Main body of a radio-controlled goods carrier; it joins axles, load bed and end plates. Datum: ground, midway between the axles; x across, y rearward, z up, mm.
- Axle housings seat at x ±287, y ±351, z 240: pilot 90, six M10 on 120. Welded posts back them up.
- Bed frame rests at z 572; M6 screws at x ±308, y -512, -129, 255, 638. Bed and load: 4.4 kN.
- Front plate's outer face starts at y -604, z 132 and leans forward 20.6° up to z 465; beyond x ±154 its sides are swept back 27°. An outer skin of plastic covers it and closes the gap above it, up to the bed. Rear plate corners (y, z): 697, 132; 749, 445; 779, 464; 716, 533.
- Rear cross-tube 51 x 76, centred y 690, z 569.
- Floor fixings M6: x ±155, y ±133, ±453; x ±106.5, y 155, 615; x ±50, y 34, 636.
- Wall fixings M6 (y, z): -450, 275/448; 600, 275/385; ±100, 385; ±78, 280.
- Hand access to sprockets at y 0, z 347, behind a screwed-on cover on each side.
- Floor drains: four one-way rubber valves for 19 mm holes.
- Tyres start at x ±303, up to z 480.
- Mud, hosing. 300 a year.

The body must tie every neighbour together and keep mud out, so I fold it from one sheet: 2.28 mm S235, laser cut and bent, ready for welding. Floor and walls form a U 574 wide outside, which puts the walls on the housings' seats and 16 clear of the tyres.

The top edges turn outward by 38 to carry the bed at x ±308. As beams between the axles the walls are lightly loaded: 4,400 x 702 / 8 = 386 N m on two webs 440 deep is about 3 MPa.

Both walls run on past the floor's square part and are cut to the slopes of the end plates. At the rear the top edge is notched down to z 531, where the cross-tube sits.

Each wall has a window, 136 wide at most, for the sprocket. Four 19 mm holes drain the floor. The bed's eight holes are drilled after welding, because heat moves the flanges.

The part in CadQuery (millimetres):

```python
"""Tub. The holes for the deck's nuts are drilled once the hull is welded."""

import math
import cadquery as cq


def sin(degrees):
    return math.sin(math.radians(degrees))


def cos(degrees):
    return math.cos(math.radians(degrees))


def tan(degrees):
    return math.tan(math.radians(degrees))


THIN = 1.52
SHEET = 2.28
BEND_R = 3.2
CLEAR = {3: 3.4, 4: 4.5, 5: 5.5, 6: 6.6, 8: 9, 10: 11, 12: 13.5}  # clearance holes by thread
CLINCH = {5: (6.4, 8.7, 2), 6: (8.7, 11, 4)}  # self-clinching nuts: shank, body, height
FIT_UP = 0.05  # gap at a welded corner
TYRE_R = 240
WHEELBASE = 702
AXLE_Y = WHEELBASE / 2
AXLE_Z = TYRE_R
SKIN = 3
WALL_X = 290
SKIRT_Z = 245
DECK_Z = 612
CHIN_X, CHIN_Y, RAKE, SWEEP = 155, -651, 20.6, 27
FLANK_DATUM_Y = -450
FIXED_SCREWS, TAIL_SCREWS = [(FLANK_DATUM_Y, z) for z in (275, 448)], [(600, z) for z in (275, 385)]  # in the wheel wells, away from the tyres' sidewalls
FLANK_SCREWS = FIXED_SCREWS + TAIL_SCREWS
STUD_FOOT = 1.2
POD_SCREWS = [(s * y, z) for s in (-1, 1) for y, z in ((100, 385), (78, 280))]
HULL_X, FLOOR_Z = WALL_X - SKIN, 132
INNER_X, FLOOR_TOP = HULL_X - SHEET, FLOOR_Z + SHEET
BOW_DEPTH, BOW_TOP, BOW_WALL_TOP = SKIN + STUD_FOOT, 465, 560  # front plate: its depth behind the outer skin's face, z of its top; then z where the walls' sloping front edge ends, just below the flange
TUB_FRONT, TUB_REAR, FLANGE_X = -534, 694, 325
STERN = [(697, FLOOR_Z), (749, 445), (779, 464), (715.5, 533)]  # y, z of its outer face
DRAINS, DRAIN_D = [(x, y) for x in (-205, 205) for y in (-520, 670)], 19.05  # at both ends of each chain's lane
SERVICE_WINDOW = [(61, 294), (68, 315), (68, 438)]  # y, z of one half: the way to the drive sprocket and its chains, behind the screwed-on cover
REAR_BEAM = (50.8, 76.2)
REAR_BEAM_AT = (690, 569)
DECK_UNDER = DECK_Z - THIN
BEAM_W = 25.4
BEAM_H = 38.1
TUB_TOP = DECK_UNDER - BEAM_H
DECK_SCREW_X = 308
RAIL_CENTRE_Y = 63
END_RAIL_Y = 605
HINGE_BOLT = (45, 30)
CROSSBEAM_YS = [RAIL_CENTRE_Y + k * (END_RAIL_Y - HINGE_BOLT[1]) / 3 for k in (-3, -1, 1, 3)]
PILOT_HOLE = 90.3
HOUSING_PCD = 120
HOUSING_SCREWS = 6
GUARD_Y = 293
GUARD_STUD_X = 155
GUARD_STUD_Y = 160
PACK = (324, 500, 172)
PACK_Y = 335
GUIDE_AT = (106.5, 385)
GUIDE_STUD_Y = 230
CLAMP_STUD = (50, 51)


def both_sides(half):
    return [*half, *((-x, y) for x, y in reversed(half))]


def beside(points, distance):
    """The corners of the line that runs so far to the left of the given one."""
    corners = [cq.Vector(*p) for p in points]
    along = [(b - a).normalized() for a, b in zip(corners, corners[1:])]
    normals = [cq.Vector(-d.y, d.x) for d in along]
    pairs = zip(normals[:1] + normals, normals + normals[-1:])
    return [(p + (m + n) * (distance / (1 + m.dot(n)))).toTuple()[:2] for p, (m, n) in zip(corners, pairs)]


def bow_y(x, z, depth=0.0):
    """Where the raked, swept front lies, or a face so deep behind it."""
    swept = tan(SWEEP) * (abs(x) - CHIN_X) + depth * math.hypot(1, tan(RAKE), tan(SWEEP))
    return CHIN_Y - (z - SKIRT_Z) * tan(RAKE) + max(depth / cos(RAKE), swept)


DECK_SCREWS = [(s * DECK_SCREW_X, y) for y in CROSSBEAM_YS for s in (-1, 1)]
GUARD_STUDS = [(a * GUARD_STUD_X, b * GUARD_Y + c * GUARD_STUD_Y) for a in (-1, 1) for b in (-1, 1) for c in (-1, 1)]
GUIDE_STUDS = [(a * GUIDE_AT[0], GUIDE_AT[1] + b * GUIDE_STUD_Y) for a in (-1, 1) for b in (-1, 1)]
CLAMP_STUDS = [(a * CLAMP_STUD[0], PACK_Y + b * (PACK[1] / 2 + CLAMP_STUD[1])) for b in (-1, 1) for a in (-1, 1)]


def service_window():
    return (
        cq.Workplane("YZ", origin=(-HULL_X, 0, 0))
        .polyline(both_sides(SERVICE_WINDOW))
        .close()
        .extrude(2 * HULL_X)
        .edges("|X")
        .fillet(8)
    )


def axle_holes(y):
    return (
        cq.Workplane("YZ", origin=(-HULL_X, y, AXLE_Z))
        .circle(PILOT_HOLE / 2)
        .polarArray(HOUSING_PCD / 2, 30, 360, HOUSING_SCREWS)
        .circle(CLEAR[10] / 2)
        .extrude(2 * HULL_X)
    )


def channel():
    """The floor, walls and flanges, bent from one sheet."""
    section = both_sides([(HULL_X, FLOOR_Z), (HULL_X, TUB_TOP - SHEET), (FLANGE_X, TUB_TOP - SHEET)])
    points = section[3:] + section[:3]
    body = (
        cq.Workplane("XZ", origin=(0, TUB_REAR, 0))
        .polyline([*points, *beside(points, SHEET)[::-1]])
        .close()
        .extrude(TUB_REAR - TUB_FRONT)
    )
    inside = [(INNER_X, FLOOR_TOP), (HULL_X, TUB_TOP - SHEET)]
    outside = [(HULL_X, FLOOR_Z), (INNER_X, TUB_TOP)]
    for corners, radius in ((inside, BEND_R), (outside, BEND_R + SHEET)):
        body = (
            body.edges("|Y")
            .filter(lambda e: any(math.hypot(abs(e.Center().x) - x, e.Center().z - z) < 0.1 for x, z in corners))
            .fillet(radius)
        )
    return body


def tub_blank():
    depth, low = BOW_DEPTH + SHEET + FIT_UP, FLOOR_TOP + BEND_R
    beam_under = REAR_BEAM_AT[1] - REAR_BEAM[1] / 2
    lap_x = HULL_X - SHEET * tan(SWEEP) / math.hypot(1, tan(RAKE), tan(SWEEP))
    lap_z = FLOOR_Z + SHEET * sin(RAKE)
    stern = beside(STERN, SHEET + FIT_UP)
    bow_edge = [(TUB_FRONT, low), *((bow_y(lap_x, z, depth), z) for z in (low + 20, BOW_TOP)), (-600, BOW_TOP + 15), (TUB_FRONT, BOW_WALL_TOP)]
    stern_edge = [(TUB_REAR, low), *stern[1:3], (stern[3][0] + stern[3][1] - beam_under, beam_under), (TUB_REAR, beam_under)]
    floor_edge = [(INNER_X - BEND_R, TUB_FRONT), *((x, bow_y(x, lap_z, depth)) for x in (INNER_X - 25, CHIN_X - 2))]

    # seat of the rear beam
    seat = cq.Workplane("XY", origin=(0, CROSSBEAM_YS[-1] + BEAM_W / 2, beam_under)).box(
        2 * FLANGE_X, 100, 100, centered=(True, False, False)
    )
    tub = channel().cut(seat)

    for x in (INNER_X, -HULL_X):
        side = cq.Workplane("YZ", origin=(x, 0, 0))
        bow_wing = side.polyline(bow_edge).close().extrude(SHEET)
        stern_wing = (
            cq.Workplane("YZ", origin=(x, 0, 0))
            .polyline(stern_edge)
            .close()
            .extrude(SHEET)
            .edges("|X and >Y")
            .fillet(BEND_R)
        )
        tub = tub.union(bow_wing).union(stern_wing)
    tub = tub.union(
        cq.Workplane("XY", origin=(0, 0, FLOOR_Z)).polyline(both_sides(floor_edge)).close().extrude(SHEET)
    )

    wall_screws = (
        cq.Workplane("YZ", origin=(-HULL_X, 0, 0))
        .pushPoints(FLANK_SCREWS + POD_SCREWS)
        .circle(CLINCH[6][0] / 2)
        .extrude(2 * HULL_X)
    )
    tub = tub.cut(axle_holes(-AXLE_Y)).cut(axle_holes(AXLE_Y)).cut(service_window()).cut(wall_screws)

    floor_holes = (
        cq.Workplane("XY")
        .pushPoints(GUARD_STUDS + GUIDE_STUDS + CLAMP_STUDS)
        .circle(3)
        .pushPoints(DRAINS)
        .circle(DRAIN_D / 2)
        .extrude(FLOOR_TOP)
    )
    return tub.cut(floor_holes)


deck_holes = (
    cq.Workplane("XY", origin=(0, 0, TUB_TOP))
    .pushPoints(DECK_SCREWS)
    .circle(CLINCH[6][0] / 2)
    .extrude(-SHEET)
)

result = tub_blank().cut(deck_holes)
```
